The electrical compartment at the end of a machine's cabinet must stay dry. The outer side panel is only screwed on and runs past the compartment into the wet part of the cabinet, so water can get behind it. This part closes the compartment's side there.
- Datum: the lower corner where the opening meets the partition, a 2 mm sheet.
- The opening runs 143 mm from the partition to the corner post, and 413 mm from the lower rail to the upper. Rails and post are tube with a 2.5 mm wall.
- Two screw tabs for the outer panel stand in the opening, one on each rail, from 113 to 137 mm. Each is 32 mm high and 8 mm thick, level with the frame's outer face.
- The part stays behind that face, on which the panel lies.
- It must be tight against coolant on all edges, and never needs to come off.
- 400 a year.

Nothing has to pass here and nobody has to open it, so the surest seal is a sheet welded in all round. Screws and foam would only add places to leak.

I use flat DC01 sheet, laser-cut to 142 x 412 mm. At 2 mm it matches the partition and comes close to the tube's wall, so the weld heats both sides alike.

The panel's tabs stand in the way. Behind them, the sheet could stay a plain rectangle, but the tabs would then hide part of the seam from the welder outside. So the sheet lies within the tabs' thickness and has a notch for each, 25 mm wide and 32 deep. That leaves 0.5 mm on either side of a tab, which the weld closes. A tongue 5 mm wide remains between each notch and the corner post.

A sheet exactly as large as its opening, with notches that end exactly at the tabs, would jam in any frame that is welded a little tight. So every edge stands 0.5 mm clear, at the ends of the notches too, and the weld closes that gap all round.

CAD program (CadQuery, mm):

```python
"""Cheek."""

import cadquery as cq

LENGTH = 1050
SILL_Z, DECK_Z, DECK_T = 120, 665, 12
UNDER_DECK = DECK_Z - DECK_T
TUBE_WIDE = 60
SHEET = 2
PANEL_XS = (275, 775)
TAB_W = 24
TAB_H = 32
TAB_HOLE = 19.5
PANEL_SCREWS = (394, UNDER_DECK - SILL_Z - 2 * (TUBE_WIDE + TAB_HOLE))
PARTITION_X = 845

CHEEK_XS = (PARTITION_X + SHEET, LENGTH - TUBE_WIDE)  # the opening
WELD_GAP = 0.5  # at every edge, so that the sheet enters a tight frame


def make_cheek():
    """Welded in all round behind a side panel, it closes the compartment's side.

    Origin in the panel's middle: the brief's datum lies at x = -72, y = -206.5,
    and x runs from the corner post toward the partition.
    """
    h = (UNDER_DECK - SILL_Z) / 2 - TUBE_WIDE
    return (
        cq.Workplane("XY")
        .moveTo(PANEL_XS[1] - sum(CHEEK_XS) / 2, 0)
        .rect(CHEEK_XS[1] - CHEEK_XS[0] - 2 * WELD_GAP, 2 * (h - WELD_GAP))
        .extrude(-SHEET)
        .pushPoints([(-PANEL_SCREWS[0] / 2, s * h) for s in (-1, 1)])
        .rect(TAB_W + 2 * WELD_GAP, 2 * (TAB_H + WELD_GAP))
        .cutBlind(-SHEET)
    )


result = make_cheek()
```
